This link carries a robot's forearm and 5 kg payload on an elbow axis 300 mm from the shoulder; 300 a year, indoors. The datum is the shoulder reducer's output face: 54 mm across, eight M6 threads on a 32 mm circle, a 5 mm dowel at 22 mm radius, 28 N m held and 70 N m peak. The elbow seats two bearings, 37 mm outside and 7 mm wide, 6 mm apart, put in from the reducer's side under a cap with four M4 screws on a 50 mm circle; over the arm, another plate turns from 23 mm beyond the datum, within 100 mm of the elbow. At each end of travel a 16 mm buffer meets the arm's edge, centred 60 mm off its centre line, 30 and 45 mm out. Two M8 buffers stand on the far face, 41 mm from the shoulder, 8.5° and 168.5° forward of the line to the elbow; cables are clipped along the arm.

Stiffness decides here, not strength, so I use a deep plate of 6061-T6, 34 mm thick, milled from two sides.

The buffers set the hub's width. Centres at 60 mm less their 8 mm radius put the edges 52 mm from the centre line, straight to about 66 mm out. From there the arm tapers to a 33 mm radius at the elbow.

A pocket from the far side leaves a 7 mm floor and walls of about 9 mm. It takes out metal near the middle, where it adds least stiffness, and opens to one face for a plain cutter.

At the shoulder, a 2 mm deep seat centres on the reducer. The M6 screws clamp a 12 mm web from a 48 mm recess behind it.

Round the elbow the far face is cut back by 10 mm, which clears the turning plate by 1 mm. The remaining 24 mm hold the bearing seat, 22 mm deep, and a 2 mm lip that the bearings rest on. Small threaded holes take cable posts and clips.

The part in build123d (millimetres):

```python
"""Lower arm. x runs from the shoulder axis to the elbow and y forward; z = 0 is the far face, and the reducer's output face lies at z = 32."""

import math
from build123d import *

def reach(point, length, angle):
    """The point that lies a length away from another, at an angle."""
    return point[0] + length * math.cos(math.radians(angle)), point[1] + length * math.sin(math.radians(angle))


def circle_of(diameter, count, first=0):
    return [reach((0, 0), diameter / 2, first + 360 * k / count) for k in range(count)]


PITCH = {2: 0.4, 2.5: 0.45, 3: 0.5, 4: 0.7, 5: 0.8, 6: 1, 8: 1.25, 10: 1, 12: 1.25, 16: 1, 17: 1}  # fine from M10 up
TAP_DRILL = {3: 2.5, 4: 3.3, 5: 4.2, 6: 5, 8: 6.8, 10: 9, 12: 10.8}
CLEARANCE = {2: 2.2, 2.5: 2.9, 3: 3.4, 4: 4.5, 5: 5.5, 6: 6.6, 8: 9}
DOWEL_L, DOWEL_ROOM = {3: 8, 4: 10, 5: 12}, 1  # ISO 2338; as a rule half is pressed in, and the other half has room behind it
DRILL_POINT = math.tan(math.radians(20))
LEAD_IN = 0.5  # chamfer on seats, spigots and shaft ends
DOWEL_LEAD_IN = 0.3
AIR = 0.2  # here only the band in which the edges of the pocket's floor are found
LINK = 300  # lower arm, forearm and the three rods
TAIL_SKEW = 3
ELBOW_RANGE = (-72, 80)  # the lower arm's lean forward from upright plus the forearm's angle up from level; the linkage that drives the forearm would go flat at 93
OVERRUN = 2  # degrees from the end of a range to its buffer
SMALL_THREAD = (3, 4)
BUFFER_D = 16
BUFFER_THREAD = (8, 12)
ELBOW_STOP_R = 41
REDUCER_OUTPUT = 54
OUTPUT_SCREWS, OUTPUT_DOWEL = circle_of(32, 8, 22.5), (22, 0)
OUTPUT_PILOT, OUTPUT_WEB, OUTPUT_BORE, OUTPUT_ROOM = 2, 12, 20, 48
LOWER_T, LOWER_BOSS_T = 34, 24
LOWER_R, LOWER_STRAIGHT, LOWER_BLEND_R, ELBOW_R, LOWER_CHAMFER = 52, 70, 100, 33, 3
LOWER_FACE_HOLES, LOWER_BOSS_HOLES, TIE_THREAD = [(68, 0), (72, 32), (147, 0), (160, 0)], [(212, 0), (212, -20)], (4, 8)
LOWER_POCKET, LOWER_POCKET_BLEND = ((91, 41), (158, 36)), 1.5  # station and radius of its ends
LOWER_RIM_HOLE, LOWER_FLOOR_HOLES = (58, -35), [(130, -17), (130, 17)]
LOWER_RELIEF_R, LOWER_FLOOR = 100, 7
CLIP_THREAD = (4, 9.5)
CAP_SCREWS = circle_of(50, 4)
CAP_THREAD = (4, 10)
ELBOW_BEARING = (25, 37, 7)
ELBOW_LIP = 2
ELBOW_OUTER_SHOULDER = 33
BUFFER_ARC = 2 * math.degrees(math.asin(BUFFER_D / 2 / ELBOW_STOP_R))
STRETCH_ANGLE = 90 - TAIL_SKEW + ELBOW_RANGE[1] + OVERRUN + BUFFER_ARC
FOLD_ANGLE = 90 - TAIL_SKEW + ELBOW_RANGE[0] - OVERRUN / 2 - BUFFER_ARC
HUB_BUFFERS = [reach((0, 0), ELBOW_STOP_R, -angle) for angle in (STRETCH_ANGLE, FOLD_ANGLE)]
OVER = Rot(180, 0, 0)


class Turned(BasePartObject):
    """A body of revolution about z, from its half section as (diameter, z)."""

    def __init__(self, section, mode=Mode.ADD):
        with BuildPart() as body:
            with BuildSketch(Plane.XZ):
                Polygon(*[(d / 2, z) for d, z in section], align=None)
            revolve(axis=Axis.Z)
        super().__init__(body.part, mode=mode)


def cut_down(section):
    """Cuts a round hole from the current places downward; section runs from its mouth to its floor."""
    Turned([(0, section[0][1]), *section, *([(0, section[-1][1])] if section[-1][0] else [])], Mode.SUBTRACT)


def plain_hole(d, depth):
    cut_down([(d, 0), (d, -depth)])


def tapped_hole(size, depth):
    """A blind thread, with the tap drill three pitches deeper."""
    core, end = TAP_DRILL[size], depth + 3 * PITCH[size]
    cut_down([(size, 0), (size, -depth), (core, -depth), (core, -end), (0, -end - core / 2 * DRILL_POINT)])


def dowel_hole(d, room=0):
    """A blind reamed H7 hole for half a dowel."""
    depth = DOWEL_L[d] / 2 + room
    core, end = d - 0.2, depth + 1
    cut_down([(d + 2 * DOWEL_LEAD_IN, 0), (d, -DOWEL_LEAD_IN), (d, -depth), (core, -depth), (core, -end), (0, -end - core / 2 * DRILL_POINT)])


def seat(d, depth):
    """An H7 bore with its lead-in."""
    cut_down([(d + 2 * LEAD_IN, 0), (d, -LEAD_IN), (d, -depth)])


def above(points, z):
    """Places on a face that looks up."""
    return Locations(*[(x, y, z) for x, y in points])


def below(points, z=0):
    """Places on a face that looks down."""
    return Locations(*[Pos(x, y, z) * OVER for x, y in points])


def vertices_at(sketch, *points):
    return [sketch.vertices().sort_by_distance((*point, 0))[0] for point in points]


def tangent(point, centre, radius, side):
    """Where a line from the point touches a circle; side 1 leaves the circle on the line's right."""
    toward = math.degrees(math.atan2(point[1] - centre[1], point[0] - centre[0]))
    return reach(centre, radius, toward - side * math.degrees(math.acos(radius / math.dist(point, centre))))


def taper(start, start_r, end, end_r):
    """Two circles on the x axis and the tangents between them."""
    angle = math.degrees(math.acos((start_r - end_r) / (end - start)))
    a, b = reach((start, 0), start_r, angle), reach((end, 0), end_r, angle)
    with BuildSketch() as outline:
        with BuildLine():
            Line(a, b)
            ThreePointArc(b, (end + end_r, 0), (b[0], -b[1]))
            Line((b[0], -b[1]), (a[0], -a[1]))
            ThreePointArc((a[0], -a[1]), (start - start_r, 0), a)
        make_face()
    return outline.sketch


def output_seat():
    """Seat, screws and dowel for a reducer's output, in the face at the current place."""
    seat(REDUCER_OUTPUT, OUTPUT_PILOT)
    plain_hole(OUTPUT_BORE, OUTPUT_PILOT + OUTPUT_WEB)
    with above(OUTPUT_SCREWS, -OUTPUT_PILOT):
        plain_hole(CLEARANCE[6], OUTPUT_WEB)
    with above([OUTPUT_DOWEL], -OUTPUT_PILOT):
        dowel_hole(5, DOWEL_ROOM)


elbow, knee = (LINK, 0), (LOWER_STRAIGHT, LOWER_R)
touch = tangent(knee, elbow, ELBOW_R, 1)
with BuildPart() as arm:
    with BuildSketch() as outline:
        with BuildLine():
            Polyline((0, LOWER_R), knee, touch)
            ThreePointArc(touch, (LINK + ELBOW_R, 0), (touch[0], -touch[1]))
            Polyline((touch[0], -touch[1]), (knee[0], -knee[1]), (0, -LOWER_R))
            ThreePointArc((0, -LOWER_R), (-LOWER_R, 0), (0, LOWER_R))
        make_face()
        fillet(vertices_at(outline, knee, (knee[0], -knee[1])), LOWER_BLEND_R)
    extrude(amount=LOWER_T)
    chamfer(arm.edges().group_by(Axis.Z)[-1], LOWER_CHAMFER)
    extrude(taper(*LOWER_POCKET[0], *LOWER_POCKET[1]), LOWER_T - LOWER_FLOOR, dir=(0, 0, 1), mode=Mode.SUBTRACT)
    fillet(arm.edges().filter_by_position(Axis.Z, LOWER_T - LOWER_FLOOR - AIR, LOWER_T - LOWER_FLOOR + AIR), LOWER_POCKET_BLEND)
    with below([elbow]):  # room for the elbow plate
        plain_hole(2 * LOWER_RELIEF_R, LOWER_T - LOWER_BOSS_T)
    with above([(0, 0)], LOWER_T):
        output_seat()
    with below([(0, 0)]):
        plain_hole(OUTPUT_ROOM, LOWER_T - OUTPUT_PILOT - OUTPUT_WEB)
    with above([elbow], LOWER_T):
        seat(ELBOW_BEARING[1], LOWER_BOSS_T - ELBOW_LIP)
        plain_hole(ELBOW_OUTER_SHOULDER, LOWER_BOSS_T)
        with Locations(*CAP_SCREWS):
            tapped_hole(*CAP_THREAD)
    with above(LOWER_FACE_HOLES, LOWER_T):  # M4 through the floor: the first and third take cable posts, the others are for the user's cable ties
        plain_hole(4, LOWER_FLOOR)
    with above(LOWER_BOSS_HOLES, LOWER_T):
        tapped_hole(*TIE_THREAD)
    with below([LOWER_RIM_HOLE]):
        tapped_hole(*CLIP_THREAD)
    with below(LOWER_FLOOR_HOLES, LOWER_T - LOWER_FLOOR):
        tapped_hole(*SMALL_THREAD)
    with below(HUB_BUFFERS):
        tapped_hole(*BUFFER_THREAD)

result = arm.part
```
